- Cap over which two lift wires pull, on top of a walker's mast.
- Datum: the mast's stem axis, and the flat top of the 8 mm hub that the cap rests on.
- The 4 mm stem stands 3 mm out of that hub and centres the cap. The hub turns under it when the wires are tensioned.
- Each wire crosses in a copper sleeve wrapped in insulating tape, 2.1 mm thick in all. The sleeve is arched to a 6 mm radius and falls 36° to each side.
- The sleeves' crowns lie 4.4 mm left and right of the axis, 3.1 mm above the hub. The wires' pull leans 14° outward from there.
- The hot wire presses down with 22 N, the cold one with 9 N, and they change places.
- The tape must not be cut. Two caps a year.

The unequal pull could tip the cap, so I check that first. The pulls of 22 N and 9 N meet the hub's plane about 5.2 mm off the axis, and act together 2.2 mm from it. That is well inside the hub's 4 mm radius, so the cap stays seated without a fastener, and the hub can turn under it.

I mill it from brass, 14 × 8 × 5 mm. The 8 mm along the wires covers the sleeve's arch, which is 7 mm across. Each saddle is a round-bottomed groove, 2.5 mm wide, swept to the sleeve's own 6 mm radius. The taped sleeve lies on a matching curve and not on an edge.

The stem's hole is 4.1 mm wide and 3.8 mm deep, so the cap rests on the hub and never on the stem's tip. About 1.2 mm of metal remains between this hole and each saddle, and as much outside the saddles at mid-length. Toward the saddles' ends the cap's 2 mm corners thin that outer wall to a sharp edge. The program leaves all the saddles' edges sharp, so they must be broken by 0.2 mm before the taped sleeves go in.

The part in CadQuery (millimetres):

```python
"""Yoke. Cap on the stem, with an arched, round-bottomed saddle for each lift wire's middle crimp."""

import cadquery as cq

EDGE = 0.3  # lead-in chamfers
YOKE_L, YOKE_W, YOKE_H, YOKE_R, YOKE_BEVEL = 14, 8, 5, 2, 1.2
YOKE_HOLE, YOKE_HOLE_DEPTH = 4.1, 3.8
SADDLE_Y, SADDLE_W = 4.5, 2.5
SADDLE_H, SADDLE_R = 3.2, 6  # crown and radius of a saddle's middle line

yoke = (
    cq.Workplane("XY")
    .box(YOKE_W, YOKE_L, YOKE_H, centered=(True, True, False))
    .edges("|Z")
    .fillet(YOKE_R)
    .faces("<Z")
    .edges()
    .chamfer(YOKE_BEVEL)
    .faces(">Z")
    .edges()
    .chamfer(EDGE)
)

saddles = (
    cq.Workplane("YZ")
    .pushPoints([(side * SADDLE_Y, SADDLE_H + YOKE_H / 2) for side in (1, -1)])
    .slot2D(YOKE_H + SADDLE_W, SADDLE_W, 90)
    .revolve(360, (0, SADDLE_H - SADDLE_R), (1, SADDLE_H - SADDLE_R))
)
hole = cq.Workplane("XY").circle(YOKE_HOLE / 2).extrude(YOKE_HOLE_DEPTH)

result = (
    yoke.cut(saddles)
    .cut(hole)
    .faces("<Z")
    .edges("%CIRCLE")
    .edges(cq.selectors.RadiusNthSelector(-1))
    .chamfer(EDGE)
)
```
